After a goal, a 35 mm cork ball drops onto a plywood ramp under the end of a football table, and it must roll by itself to an opening in one side wall, the left one as you look up the ramp. The ramp spans the 730 mm between the walls and rises outward at 25°; all sizes count from the lower edge of its top face. The opening is centred 7 mm outward from there, with its lip 38 mm up. The underside of the pitch is 117 mm up. This piece is glued on the ramp and has to steer the ball to the opening and keep it from rolling off the ramp's lower edge; 4,000 a year.

The ramp only slopes outward, so the sideways fall has to come from this piece. Set 7.5° askew, it forms a trough with the ramp that falls at 3.2° (sin 7.5° x sin 25°) toward the opening. No second slope or moving piece is needed.

It is a beech board 12 mm thick, sawn to one section with a foot that lies flat on the ramp for gluing, then tapered along its top. It leans back by 25° from square to the ramp, which opens the trough for a falling ball. The ends are cut at the skew angle, with 1 mm of room at each wall.

With its foot 62 mm up the ramp at mid-width, a height of 96 mm brings the top to within 2.6 mm of the pitch at the high end. At 96 mm from end to end, the gap would grow to 43 mm at the low end, more than the ball, and a hard shot could jump over there. So the top is sawn to a taper, from 96 mm high at the high end to 115 mm at the low end, both square to the ramp. That leaves 30 mm under the pitch at the low end, too little for the ball.

The part in OpenSCAD (millimetres):

```openscad
/*
Ball guide. Stands askew on the ramp: the two form a trough that falls to the opening, and close the pocket behind it.

Origin on the uphill edge of the foot at mid-width, 62 mm up the ramp; z is square to the ramp, y runs along the foot to the low end.
*/

$fn = 96;
eps = 0.01;

INNER = 365;
SIDE_T = 25;
OUTER = INNER + SIDE_T;
RAMP_W = 240;
GUIDE_T = 12;
GUIDE_H = 96;  // at the high end
GUIDE_LOW_H = 115;  // at the low end, so that the ball can't pass between guide and pitch
BLANK_H = 120;  // of the section, before its top is sawn to the taper
GUIDE_LEAN = 25;
GUIDE_SKEW = 7.5;
GUIDE_END = INNER - 1;
GUIDE_FOOT = GUIDE_T / cos(GUIDE_LEAN);
GUIDE_BACK = BLANK_H * tan(GUIDE_LEAN);
GUIDE_SECTION = [[0, 0], [-GUIDE_BACK, BLANK_H], [-GUIDE_BACK - GUIDE_FOOT, BLANK_H], [-GUIDE_FOOT, 0]];

module bounds() {
    rotate([0, 0, -GUIDE_SKEW])
        rotate([90, 0, 90])
            linear_extrude(height = 2 * RAMP_W, center = true)
                polygon([
                    [-GUIDE_END, -eps],
                    [GUIDE_END, -eps],
                    [GUIDE_END, GUIDE_LOW_H],
                    [-GUIDE_END, GUIDE_H]
                ]);
}

module guide() {
    intersection() {
        rotate([90, 0, 0])
            linear_extrude(height = 2 * OUTER, center = true)
                polygon(GUIDE_SECTION);
        bounds();
    }
}

guide();
```
